Two of these pieces carry the 120 mm pressure tube of an underwater vehicle, which weighs about 5 kg with its contents and may balance almost over one of them, so each must bear 50 N in air, and 60 are needed a year. Each stands between two upright frame plates whose inner faces are 146 mm apart and which it also holds at that distance; measured from the centre plane and up from the skids, the tube's axis is at z = 221, the plates, 12 mm thick, have slots 12.3 mm wide and 16.3 mm tall at z = 179 and, in line below and above them, 4 mm holes for 3.5 mm tapping screws at z = 162 and 196, and the upper clamp half comes down with M4 bolts at x = ±67. The inner face of the belly panel, at z = 153, limits the room below, and the parts stand in sea water.

A plate with a half-round seat does both jobs: it bears the tube up to its axis and spaces the frame plates. It is 146 mm wide and reaches from z = 221 down to 154, 1 mm above the belly.

That leaves 7 mm under the tube. Taken as a plain beam with all the load in the middle, it sees 50 × 146/4 = 1,825 N·mm on 12 × 7²/6 = 98 mm³, or 19 MPa, against about 40 MPa for ABS. ABS also weighs next to nothing in water.

The plate is milled from sheet and faced to 12 mm, as the slots give only 0.3 mm of play. Tenons 10 mm long and 16 mm tall set its height, with round reliefs at their roots for the cutter. Beside the tube stand 13 mm cheeks, with 5.6 mm holes for threaded inserts under the clamp bolts and pilot holes for screws through the frame plates.

The model, in CadQuery:

```python
"""Saddle."""

import cadquery as cq

AXIS_Z = 221  # axis of the pressure tube
SPINE_X = 73
PLATE = 12
CORNER_R = 3.5
SADDLE_FOOT = 154
SADDLE_SCREW_Z = (162, 196)
SADDLE_TENON = (179, 16)
TENON_L = 10
DOG_BONE = 2.3
INSERT_HOLE = 5.6
CLAMP_BOLT_X = 67
TUBE_D = 120


def drilled(point, way, d, depth):
    """What a drill takes away that enters at point, against way."""
    r = d / 2
    return (
        cq.Workplane(cq.Plane(origin=point, xDir=way, normal=(0, 1, 0)))
        .polyline([(3, 0), (3, r), (-depth, r), (-depth - 0.6 * r, 0)])
        .close()
        .revolve(360, (0, 0, 0), (1, 0, 0))
    )


def dog_bones(spots):
    """Circles that let the cutter into square corners; each corner is given with the way out of it."""
    return [(x + u * DOG_BONE, y + v * DOG_BONE) for x, y, u, v in spots]


SIDES = (1, -1)
PILOT = 2.8

tenon_z, tenon_tall = SADDLE_TENON

# both tenons, with their lead-ins, are the ends of one bar
tenons = (
    cq.Workplane("XY", origin=(0, 0, tenon_z))
    .box(2 * (SPINE_X + TENON_L), PLATE, tenon_tall)
    .edges("|Y")
    .chamfer(1)
)
tube = cq.Workplane("XZ", origin=(0, 0, AXIS_Z)).circle(TUBE_D / 2).extrude(PLATE, both=True)
reliefs = (
    cq.Workplane("XZ")
    .pushPoints(dog_bones([(side * SPINE_X, tenon_z + up * tenon_tall / 2, side, up) for side in SIDES for up in (1, -1)]))
    .circle(CORNER_R)
    .extrude(PLATE, both=True)
)

saddle = (
    cq.Workplane("XY", origin=(0, 0, SADDLE_FOOT))
    .box(2 * SPINE_X, PLATE, AXIS_Z - SADDLE_FOOT, centered=(True, True, False))
    .edges("|Y")
    .edges("<Z")
    .chamfer(1)
    .union(tenons)
    .cut(tube)
    .cut(reliefs)
)

for side in SIDES:
    for z in SADDLE_SCREW_Z:
        saddle = saddle.cut(drilled((side * SPINE_X, 0, z), (side, 0, 0), PILOT, 15))
    saddle = saddle.cut(drilled((side * CLAMP_BOLT_X, 0, AXIS_Z), (0, 0, 1), INSERT_HOLE, 12))

result = saddle
```
